The pump and electronics tower of a laboratory robot needs its right side and the adjoining front corner closed against splashes and hands, with a part that comes off for service while its neighbours stay on; 40 are made a year. Measured outward from the tower's side plate, back from the tower's front plane and up from the bench, the plate has M3 threads 52 and 172 mm back at heights 76 and 352, the base ends at height 60, a frame bar starts at 378, the rear panel stands 188.5 back, and nothing may stand out more than 5.5. At the front a sill ends 34.5 mm inward of the plate's face, pump screw heads come within 3 mm of the front plane, and a 16 mm snap-in plug sits in the side, 22 back at height 349.

A hand leaning on it is the only load, so this is a skin: 1.5 mm DC01 steel, laser cut, bent once and powder coated. No tool is needed beyond the press brake.

It runs from height 60.5 to 377.5. The half millimetre at each end lets it come away sideways without touching base or frame bar.

The front lip is 34 mm wide, measured from the outside, and stops 2 mm short of the sill. Being one sheet thick behind the front plane, it leaves 1.5 mm to the pump screws. The bend has an inside radius of 6 mm.

Four 3.4 mm holes match the side plate's threads, and a 16 mm hole takes the plug. The rear edge ends against the rear panel, which covers it.

The part in build123d (millimetres):

```python
"""Right side cover, where it sits on the robot's preparation unit: x runs right from the unit's left side, y back from its front, z up from the bench.
The side plate's outer face is at x = 569.5, and the tower's front plane at y = 400."""

from functools import cache
from typing import NamedTuple
from build123d import *

UP = (0, 0, 1)
LEFT = (-1, 0, 0)
RIGHT = (1, 0, 0)
BACK = (0, 1, 0)
CLEAR = {3: 3.4, 4: 4.5, 5: 5.5, 6: 6.6}  # ISO 273 clearance holes
CUT = Mode.SUBTRACT
STANDING = (Align.CENTER, Align.CENTER, Align.MIN)
PREP_W, PREP_D = 575, 590
MID = PREP_W / 2
BASE_TOP = 60
SKIN_T = 1.5
FRAME_T, FRAME_Z = 4, (378, 440)
TOWER_FRONT = 400
TOWER_BACK = PREP_D - SKIN_T
TOWER_SEAM = FRAME_Z[0]  # the side covers end under the frame bar, so that they come off alone
TOWER_CHEEK, TOWER_R = 38, 6
BLANKING_AT, BLANKING_D = (422, 349), 16  # a plugged hole in the side cover


def facing(at, way, across=None):
    """The place at a point whose z points along way."""
    return Location(Plane(at, x_dir=across, z_dir=way))


def carried(place, point):
    return tuple((place * Pos(point)).position)


def turned(place, way):
    return tuple((place * Pos(way)).position - place.position)


def rod(d, at, way, length, mode=Mode.ADD):
    with Locations(facing(at, way)):
        Cylinder(d / 2, length, align=STANDING, mode=mode)


def bore(d, at, way, depth, lead_in=0):
    """A hole from its mouth along way, with a chamfer if something is pushed into it."""
    rod(d, at, way, depth, CUT)
    if lead_in:
        with Locations(facing(at, way)):
            Cone(d / 2 + lead_in, d / 2, lead_in, align=STANDING, mode=CUT)


def outline(corners):
    """A sketch through corners (u, v), or (u, v, radius) where they are rounded."""
    with BuildSketch() as sketch:
        Polygon(*[c[:2] for c in corners], align=None)
        for c in corners:
            if len(c) > 2 and c[2]:
                fillet(sketch.vertices().sort_by_distance((c[0], c[1], 0))[0], c[2])
    return sketch.sketch


def prism(axis, corners, span, mode=Mode.ADD):
    """An outline extruded along an axis; its corners are (y, z), (x, z) or (x, y)."""
    plane, way = {"X": (Plane.YZ, RIGHT), "Y": (Plane.XZ, BACK), "Z": (Plane.XY, UP)}[axis]
    extrude(Pos(Vector(way) * min(span)) * plane.location * outline(corners), amount=abs(span[1] - span[0]), dir=way, mode=mode)


def folded(axis, line, t, r, span):
    """Sheet of thickness t on the left of a line, bent with the inside radius r at each corner."""
    points = [Vector(p) for p in line]
    lefts = [Vector(a.Y - b.Y, b.X - a.X).normalized() for a, b in zip(points, points[1:])]
    near, far = [], []
    for p, a, b in zip(points, [lefts[0], *lefts], [*lefts, lefts[-1]]):
        q, turn = p + (a + b) * (t / (1 + a.dot(b))), a.cross(b).Z
        radii = (0, 0) if abs(turn) < 1e-9 else (r + t, r) if turn > 0 else (r, r + t)
        near.append((p.X, p.Y, radii[0]))
        far.append((q.X, q.Y, radii[1]))
    prism(axis, near + far[::-1], span)


class Screws(NamedTuple):
    """Like screws or studs of one joint: the heads bear at seats and point out, the thread begins after grip; across turns a head that isn't round."""
    kind: str
    d: float
    length: float
    grip: float
    out: tuple
    seats: list
    across: tuple = None

    def at(self, place):
        return self._replace(out=turned(place, self.out), seats=[carried(place, p) for p in self.seats], across=self.across and turned(place, self.across))

    def beyond(self, t=0):
        """The places t past the grip, looking the way that the screws go."""
        return [facing(Vector(p) - Vector(self.out) * (self.grip + t), -Vector(self.out)) for p in self.seats]

    def each(self, places):
        return [self.at(place) for place in places]


BUTTON = "ISO7380"
SUNK = "ISO10642"
SUNK_D = 2.24  # a countersunk head is 2.24 d across


def clearance(*joints, sunk=0):
    """Clearance holes; sunk: the depth of a counterbore above the seat."""
    for s in joints:
        with Locations(*[facing(p, -Vector(s.out)) for p in s.seats]):
            Cylinder(CLEAR[s.d] / 2, s.grip, align=STANDING, mode=CUT)
            if s.kind == SUNK:
                Cone(SUNK_D * s.d / 2, s.d / 2, (SUNK_D - 1) * s.d / 2, align=STANDING, mode=CUT)
        if sunk:
            with Locations(*[facing(p, s.out) for p in s.seats]):
                Cylinder(s.d + 0.25, sunk, align=STANDING, mode=CUT)


BLANKINGS = [facing((x, *BLANKING_AT), way) for x, way in ((FRAME_T, LEFT), (PREP_W - FRAME_T, RIGHT))]


def both_sides(kind, d, length, grip, x, points):
    """The same screws into the left and the right side of the preparation unit."""
    return [Screws(kind, d, length, grip, out, [(at, y, z) for y, z in points]) for at, out in ((x, LEFT), (PREP_W - x, RIGHT))]


SIDE_SCREWS = both_sides(BUTTON, 3, 8, SKIN_T, FRAME_T, [(572, 76), (572, 352), (452, 76), (452, 352)])


@cache
def make_left_side_cover():
    with BuildPart() as cover:
        folded("Z", [(FRAME_T, TOWER_BACK), (FRAME_T, TOWER_FRONT), (TOWER_CHEEK, TOWER_FRONT)], SKIN_T, TOWER_R, (BASE_TOP + 0.5, TOWER_SEAM - 0.5))
        bore(BLANKING_D, BLANKINGS[0].position, RIGHT, SKIN_T)
        clearance(SIDE_SCREWS[0])
    return cover.part


@cache
def make_right_side_cover():
    with BuildPart() as cover:
        add(mirror(make_left_side_cover(), Plane.YZ.offset(MID), mode=Mode.PRIVATE))
    return cover.part


result = make_right_side_cover()
```
